Inside a lifting boom's pivot bracket, two 10 mm steel cheeks stand with their inner faces 106 mm apart. Midway between them sits the rear eye of the telescope actuator, 23 mm wide, on an M12 bolt that passes through 12.2 mm holes in both cheeks. The eye pushes and pulls square to the bolt with 10 kN, 12.5 kN at peak, and needs 24 mm of room along the bolt. Design the part that supports the bolt between each cheek and the eye. The actuator's housing, 70 mm wide, begins 25 mm from the bolt's axis. Two go into each of 150 machines a year.

Left alone, the bolt would span 106 mm with 10 kN in the middle: 265 N m on a 12 mm shank, about 1,560 MPa. It has to be held close to the eye.

A round boss on each cheek does this. It is 41 mm long, which leaves exactly the 24 mm gap for the eye. At peak each boss takes 6.25 kN near its tip, so its root sees 256 N m. With 25 mm outside diameter and a 12.2 mm bore the modulus is 1,447 mm³ and the stress 177 MPa, half the yield of S355. The 12.5 mm radius also stays well clear of the housing.

It is turned and bored from bar, chamfered at both ends, and welded round its foot to the cheek. The bore matches the cheek's hole, so the bolt itself can line the two up for welding.

The part in FreeCAD (millimetres):

```python
"""Cheek boss."""

import FreeCAD as App
import Part
from FreeCAD import Vector

LEAD = 0.5
EYE_GAP = 24
EYE_D = 12.2
BOOM = 100
PACKER_T = 3
CHEEK_Y = BOOM / 2 + PACKER_T

length = CHEEK_Y - EYE_GAP / 2
d = 25
bore = EYE_D

part = Part.makeCylinder(d / 2, length).cut(Part.makeCylinder(bore / 2, length))
rims = [e for e in part.Edges if isinstance(e.Curve, Part.Circle)]
part = part.makeChamfer(LEAD, rims)

result = part
Part.show(result)
```
